Output shaft of a hammer drill. Stations are in mm behind the chuck's seat; the shaft slides back 1.2 mm when hammering.

- Chuck, ahead of 0: 1/2-20 UNF female thread 17 mm deep, secured by a left-hand M5 screw from the front whose tip reaches 3.5 mm ahead of the seat.
- Front ball bearing, 12 × 21 × 5, at 4.8 to 9.8; moves with the shaft. Its inner ring is 14.9 mm across.
- Ratchet ring, bore 10.47, at 24.7 to 29.7; pushed forward by the blows.
- Rear bearing, bore 10, at 35.9 to 40.9; the shaft slides in it.
- Lock cam at 42.4 to 47.4 and driving carrier at 47.6 to 52.1, both with holes for a 10 mm shaft with flats 7 mm apart.
- At rest, nothing behind 51.1.
- 40 N m peak torque, 300 N push.
- 300,000 a year.

All diameters step up from the rear to a 16 mm flange, so the shaft is turned from 17 mm bar and every part but the chuck slides on from behind. The steel is 42CrMo4, hardened, because the flats are small for 40 N m: 1.2 × 40,000 / 5³ = 384 MPa in shear, against some 520 MPa for this steel at a 900 MPa yield.

The two flats are milled 10 mm long. With the shaft pushed back 1.2 mm they still reach through the whole cam, and the rear bearing always runs on full round. That journal is 9.97 mm, to slide.

The front bearing sits on 12.01 mm, tight, between a 14.6 mm shoulder that touches only its inner ring and a groove for a snap ring. The ratchet presses on to 10.5 mm against a step, which takes the blows.

In front, a 2 mm relief lets the chuck seat on the flange. The nose is tapped M5 left-hand, 13 mm deep.

The model, in OpenSCAD:

```openscad
// Spindle. z runs forward from its rear end, and the chuck's seat lies at z = 50.9.
//
// Names that end in _X are stations from the back of the drill, where the chuck's seat is at 141.

$fn = 96;
eps = 0.01;

SNOUT_X = 136.2;
REAR_BEARING = [10, 12.9, 19, 5];  // 6800
REAR_BEARING_X = 100.1;
FRONT_BEARING = [12, 14.9, 21, 5];  // 6801
SPINDLE_X = 90.1;
FLATS = 7;
SHOULDER_X = 116.3;
FLANGE_D = 16;
THREAD_D = 12.7;
THREAD_L = 15;
RATCHET_SEAT = 10.5;
CLIP_GROOVE_D = 11.5;
CLIP_GROOVE_W = 1.1;
FRONT_BEARING_X = SNOUT_X - FRONT_BEARING[3];
CHUCK_X = 141;

// Revolves a profile of [radius, z] about z.
module turned(profile) {
    rotate_extrude() polygon(profile);
}

function at(x) = x - SPINDLE_X;

rear = REAR_BEARING[0] / 2 - 0.015;
front = FRONT_BEARING[0] / 2 + 0.005;
thread = THREAD_D / 2;
end = at(CHUCK_X + THREAD_L);

module spindle() {
    turned([
        [0, 0], [rear - 0.5, 0], [rear, 0.5], [rear, at(SHOULDER_X) - 5.5],
        [RATCHET_SEAT / 2, at(SHOULDER_X) - 4.5], [RATCHET_SEAT / 2, at(SHOULDER_X)],
        [front, at(SHOULDER_X)], [front, at(SNOUT_X)], [7.3, at(SNOUT_X)], [7.3, at(SNOUT_X) + 1],
        [FLANGE_D / 2, at(SNOUT_X) + 1.7], [FLANGE_D / 2, at(CHUCK_X)],
        [5.4, at(CHUCK_X)], [5.4, at(CHUCK_X) + 2], [thread, at(CHUCK_X) + 2],
        [thread, end - 1], [thread - 1, end], [2.5, end], [2.5, end - 13],
        [2.1, end - 13], [2.1, end - 16], [0, end - 17.2],
    ]);
}

module flats() {
    for (x = [FLATS / 2 + 2, -FLATS / 2 - 2])
        translate([x - 2, -6, -eps])
            cube([4, 12, at(REAR_BEARING_X) + eps]);
}

// for the snap ring, SW 12
module clip_groove() {
    translate([0, 0, at(FRONT_BEARING_X) - CLIP_GROOVE_W])
        linear_extrude(CLIP_GROOVE_W)
            difference() {
                circle(d = FLANGE_D);
                circle(d = CLIP_GROOVE_D);
            }
}

difference() {
    spindle();
    flats();
    clip_groove();
}
```
